Design the swivel pivot of a small front caster for a floor-cleaning robot. It turns with the caster's cup in a plastic socket of the body. Zero is the roof of the caster's well; up is positive.

- Socket: bore 4.15 mm from 0 to 4.5, narrowing to 3.85 mm at 17.5. There a shoulder faces down, and a 2.5 mm bore goes on to 22, where it is open above, with free room.
- Cup: a 3.92 mm hole, 7.2 mm deep, with its top face at −2. It must not work loose or ride up.
- Load: up to 65 N upward from a roller that trails 10 mm behind the axis; about 5 N in use.
- It must swivel easily and stay in when the robot is lifted.
- Household dust and damp floors. Yearly need: 100,000.

The roller's offset makes this a bending problem: 65 N × 10 mm = 650 N mm. Two journals some 18 mm apart take it, 4 mm below and 2.35 mm above, with about 36 N on the upper one. Between them a 3.5 mm waist clears the socket, so only the ends rub. The waist sees the highest stress, about 570 N mm / 4.2 mm³ = 136 MPa, which calls for steel.

The weight rests on the small shoulder at 17.5 mm. Its friction acts at a radius of about 1.5 mm, so the caster turns easily. The 7 mm collar stays 0.5 mm below the roof; its job is to stop the cup at −2. Below it, 6.5 mm of shank, with a rolled knurl that the model leaves out, are pressed into the cup.

A groove above the socket, 1.5 mm across and 0.44 mm wide, takes a retaining clip, with 0.5 mm of play. The clip is DIN 6799, size 1.5, which suits shafts of 2 to 2.5 mm; on the 2.35 mm journal it has a step of 0.425 mm to bear on. The next size, 1.9, is meant for 2.5 to 3 mm, and would have a step of only 0.225 mm here. Apart from this groove, which is rolled, the steps above the collar shrink upward, so the part is extruded and upset from wire, then zinc plated.

The model, in FreeCAD:

```python
"""Caster stem. The knurl that grips the cup is left out; z = 0 is the roof of the caster's well."""

import FreeCAD as App
import Part
from FreeCAD import Vector

CASTER_Z = 30
SOCKET_Z = 52
STEM_D, STEM_SHANK, STEM_COLLAR = 4, 8.5, (7, -2, -0.5)
STEM_WAIST, JOURNAL_D, THRUST_Z = (3.5, 3.5), 2.35, 47.5  # the stem's waist and its start, its upper journal, and the shoulder that carries the robot's nose
CLIP, CLIP_Z = (1.5, 4.25, 0.4), SOCKET_Z + 0.5  # DIN 6799, size 1.5, for shafts of 2 to 2.5: groove, outside and thickness
STEM_GROOVE = (CLIP_Z - CASTER_Z - 0.02, CLIP_Z - CASTER_Z + CLIP[2] + 0.02)


def turned(*points):
    """Revolves an outline of (radius, z) about z."""
    corners = [Vector(r, 0, z) for r, z in points]
    face = Part.Face(Part.makePolygon(corners + corners[:1]))
    return face.revolve(Vector(0, 0, 0), Vector(0, 0, 1), 360)


def stem_section():
    (collar, under, over), r, journal, shoulder = STEM_COLLAR, STEM_D / 2, JOURNAL_D / 2, THRUST_Z - CASTER_Z
    (low, high), (waist, start) = STEM_GROOVE, STEM_WAIST
    ring = [(journal, low), (CLIP[0] / 2, low), (CLIP[0] / 2, high), (journal, high)]
    return [(0, -STEM_SHANK), (r - 0.4, -STEM_SHANK), (r, 0.5 - STEM_SHANK), (r, under), (collar / 2, under), (collar / 2, over), (r, over),
            (r, start), (waist / 2, start + 0.5), (waist / 2, shoulder), (journal, shoulder), *ring, (journal, high + 1), (journal - 0.3, high + 1.4), (0, high + 1.4)]


stem = turned(*stem_section())

# the collar's two rims
rims = [e for e in stem.Edges if isinstance(e.Curve, Part.Circle) and abs(e.Curve.Radius - STEM_COLLAR[0] / 2) < 1e-6]
stem = stem.makeFillet(0.3, rims)

result = stem
Part.show(result)
```
